We need the upper side wall of a portal leg, two to a leg and 240 a year. The leg is a closed welded box, 420 mm across and 500 mm deep. Measure from the floor and the leg's centre line.

- Front and rear walls: 8 mm thick and 404 mm wide, with outer faces 250 mm from the centre.
- Top plate: 404 x 484 x 25 mm, upper face at 2,250 mm.
- Foot wall: in the same plane as your part, 8 mm thick, ending at 900 mm with a 500 mm wide edge.

Your part closes the box from there up. When the carriage hits its end buffer, each leg takes 12 kN sideways at 2,700 mm. The leg also carries about 30 kN downwards. It stands indoors, where people pass and touch it.

The wall has to close the box and carry its share of bending, so a plain rectangle of S235 plate, 500 x 1,350 mm, does it. At 500 mm it covers the edges of the front and rear walls and ends flush with their outer faces. The corner seams are then straight and reachable from outside.

I take 8 mm, the same as the foot wall, so the butt seam at 900 mm is flush on both sides. Strength would allow less: 12 kN x 1.8 m is 21.6 kNm at that seam, and the closed box sees about 11 MPa from it and 2 MPa from the weight.

The plate is laser cut, with no holes and no bends. The edges of both faces are broken by 0.5 mm, since hands meet them and paint thins on a sharp edge.

The part in CadQuery (millimetres):

```python
"""Leg side.

The origin is the middle of the inner face, 1575 above the floor and 202 from the leg's centre line; Y points up, and Z out of the leg.
"""

import cadquery as cq

EDGE_BREAK = 0.5  # ground off the open cut edges of large pieces before painting; small pieces are tumbled
DEPTH = 500
SPLIT_Z = 2250  # the beam is bolted onto the legs here
LEG_WALL = 8
FOOT_HEIGHT = 900

length = DEPTH
width = SPLIT_Z - FOOT_HEIGHT
wall = LEG_WALL

plate = (
    cq.Workplane("XY")
    .rect(length, width)
    .extrude(wall)
    .faces("<Z or >Z")
    .edges()
    .chamfer(EDGE_BREAK)
)

result = plate
```
